A robot's laser scanner looks out through a slot just above a horizontal 5 mm plate, but is too tall to stand on that plate, so something must hold it lower. Take the plate's underside, on the scanner's axis, as zero. The scanner's base, 50 x 50 mm, has to sit 25 mm below it and rise through an opening 54 mm wide; two M3 threads in its bottom lie 15 mm either side of the axis. The plate offers M4 threads at x = ±43, y = ±12. The scanner weighs 130 g and must keep its level while the robot drives over sills. This is an indoor, dry place, and 200 are needed a year.

A hanging tray does this job: a top-hat strip of 2 mm aluminium 5052-H32, cut by laser and bent four times. It needs no tool beyond the brake.

The strip is 40 mm wide. Its floor lies 25 mm below the plate, and its two feet turn outward against the plate's underside, out to x = ±52. The inner faces of the legs are 58 mm apart, so the 50 mm scanner has 4 mm on each side.

Four 4.5 mm holes in the feet and two 3.4 mm holes in the floor take the screws, all driven from below. The scanner can therefore be fitted to the bracket at the bench, and both go up to the plate together. With 1.3 N of scanner on it, the sheet is chosen for stiffness and flat seats, not for strength.

The part in OpenSCAD (millimetres):

```openscad
// Lidar bracket, built about the scanner's axis; z counts from the ground, so the plate's underside, the brief's zero, lies at UPPER_Z.

$fn = 96;
eps = 0.01;

UPPER_Z = 215;
LIDAR_Z = 190;
LIDAR_SCREWS = [for (x = [-43, 43], y = [-12, 12]) [x, y]];
CLEAR_3 = 3.4;
CLEAR_4 = 4.5;

LIDAR_HOLES = [[-15, 0], [15, 0]];

thickness = 2;
length = 104;
width = 40;
wall_x = 30;  // middle of each upright wall
top = UPPER_Z - thickness / 2;
floor_z = LIDAR_Z - thickness / 2;

// The inside radius is one thickness.
radius = thickness * 1.5;

// Bends from left to right: centre, start angle, end angle.
BENDS = [
    [[-wall_x - radius, top - radius], 90, 0],
    [[-wall_x + radius, floor_z + radius], 180, 270],
    [[wall_x - radius, floor_z + radius], 270, 360],
    [[wall_x + radius, top - radius], 180, 90]
];

function arc(centre, r, start, end, steps = $fn / 4) =
    [for (i = [0:steps])
        let (a = start + (end - start) * i / steps)
        centre + r * [cos(a), sin(a)]];

function reversed(points) = [for (i = [len(points) - 1:-1:0]) points[i]];

// The sheet's middle line moved to its left, with its radii kept concentric.
function beside(distance) = [
    [-length / 2, top + distance],
    for (b = BENDS)
        each arc(b[0], radius + sign(b[1] - b[2]) * distance, b[1], b[2]),
    [length / 2, top + distance]
];

// The section of the bent sheet.
module bent() {
    polygon(concat(beside(thickness / 2), reversed(beside(-thickness / 2))));
}

// A round cutter below z = 0.
module pin(d, length) {
    translate([0, 0, -length])
        cylinder(d = d, h = length + eps);
}

difference() {
    rotate([90, 0, 0])
        linear_extrude(width, center = true)
            bent();

    for (p = LIDAR_SCREWS)
        translate([p.x, p.y, UPPER_Z])
            pin(CLEAR_4, 4);

    for (p = LIDAR_HOLES)
        translate([p.x, p.y, LIDAR_Z])
            pin(CLEAR_3, 4);
}
```
